This beam lies on a cart's lift table and carries a tractor axle through two cradles. 60 a year. Positions are from its middle, x along it, in mm.

- It is welded to cross tubes 50 wide at x = -510 and 365, and to two struts at -50 and 80.
- Cradles at x = -405 and 475 each press down with up to 8.2 kN.
- Two rails, 25 wide and 1130 long, lie on top, 95 apart between centres. Each has M6 screws at x = ±530, -405, -235, 250 and 475. A saddle under the axle is screwed to the rails at x = 270, and can be set 40 or 80 further in.
- The front face takes M4 screws for sensors: (-253, -9), (-87, -9), (-15, ±9), the second figure from mid-height.
- Links under it, at x = -210 and 240, pull or push with 7.4 kN.

Height is scarce: 60 at most. Both ends are closed with welded caps.

Rectangular tube of 130 x 50 x 6 in S355 is low, and wide enough for both rails, which span 120 mm. It needs only sawing to 1144, 7 mm past the rails at each end, drilling and tapping.

At worst the cross tubes give way a little and the struts carry everything. The right cradle is 395 mm from the nearer strut, so the bending moment is then 8.2 kN x 0.395 m = 3.2 kNm. With a section modulus of about 31.4 cm³ the stress is 103 MPa, under a third of the yield strength. This leaves a margin for a crane setting the axle down hard.

The 6 mm wall is there for the threads as well: it gives the twelve M6 rail screws six pitches each and the four M4 sensor screws more than eight. Everything therefore screws straight into the tube, whose inside is out of reach once the caps are on.

CAD program (OpenSCAD, mm):

```openscad
// Carrier beam. Its origin is the beam's middle; the constants that end in _X and _Z count from the cart's middle and the floor.

$fn = 96;
eps = 0.01;

BAR = 50;
TABLE_Z = 530;  // underside, lowered
TABLE_TOP = TABLE_Z + BAR;
BEAM_L = 1144;
BEAM_W = 130;
BEAM_H = 50;
BEAM_WALL = 6;
BEAM_X = -55;
BEAM_Z = TABLE_TOP + BEAM_H / 2;
RAIL_GAUGE = 95;
RAIL_END_BOLTS = 1060;
RAIL_MID_X = -290;  // a screw between the left cradle and the saddle, away from where the beam bends most
SADDLE_X = 215;
SADDLE_STEP = 40;  // pitch of the holes that set it further in
CRADLE_SPAN = 880;
JUNCTION_X = -225;
JUNCTION_SIZE = [150, 70, 80];
JUNCTION_Z = 570;
LOAD_SENSOR_X = -90;
BEAM_HOLE_Z = 596;
LOAD_SENSOR_Z = 610;
UNIT_EAR = 8;
CARGO_X = -20;

// Two places along x.
function pair(pitch, x = 0, y = 0) = [[x - pitch / 2, y], [x + pitch / 2, y]];

// The two screw holes of a cased unit.
function ears(size) = pair(size[0] + 2 * UNIT_EAR);

CRADLE_XS = [for (p = pair(CRADLE_SPAN, CARGO_X)) p[0]];
RAIL_HOLES = concat(
    pair(RAIL_END_BOLTS),
    [for (x = concat(CRADLE_XS, [RAIL_MID_X, SADDLE_X - SADDLE_STEP / 2])) [x - BEAM_X, 0]]
);
BEAM_TOP_HOLES = [for (side = [-1, 1]) for (p = RAIL_HOLES) [p[0], side * RAIL_GAUGE / 2]];
JUNCTION_HOLES = [for (p = ears(JUNCTION_SIZE)) [p[0], BEAM_HOLE_Z - JUNCTION_Z]];
LOAD_SENSOR_HOLES = [[20, -14], [20, 4]];
BEAM_FRONT_HOLES = concat(
    [for (p = JUNCTION_HOLES) [JUNCTION_X + p[0] - BEAM_X, JUNCTION_Z + p[1] - BEAM_Z]],
    [for (p = LOAD_SENSOR_HOLES) [LOAD_SENSOR_X + p[0] - BEAM_X, LOAD_SENSOR_Z + p[1] - BEAM_Z]]
);

// Holes down from the XY plane, so deep.
module holes(spots, d, depth) {
    for (p = spots)
        translate([p[0], p[1], -depth])
            cylinder(d = d, h = depth + eps);
}

module rounded_rectangle(width, height, radius) {
    offset(r = radius)
        square([width - 2 * radius, height - 2 * radius], center = true);
}

// Hollow section.
module tube_section(width, height, wall, radius) {
    difference() {
        rounded_rectangle(width, height, radius);
        rounded_rectangle(width - 2 * wall, height - 2 * wall, radius - wall);
    }
}

BEAM_R = BEAM_WALL + 2;

module beam() {
    difference() {
        rotate([90, 0, 90])
            linear_extrude(height = BEAM_L, center = true)
                tube_section(BEAM_W, BEAM_H, BEAM_WALL, BEAM_R);
        translate([0, 0, BEAM_H / 2])
            holes(BEAM_TOP_HOLES, 6, 2 * BEAM_WALL);
        translate([0, -BEAM_W / 2, 0])
            rotate([90, 0, 0])
                holes(BEAM_FRONT_HOLES, 4, 2 * BEAM_WALL);
    }
}

beam();
```
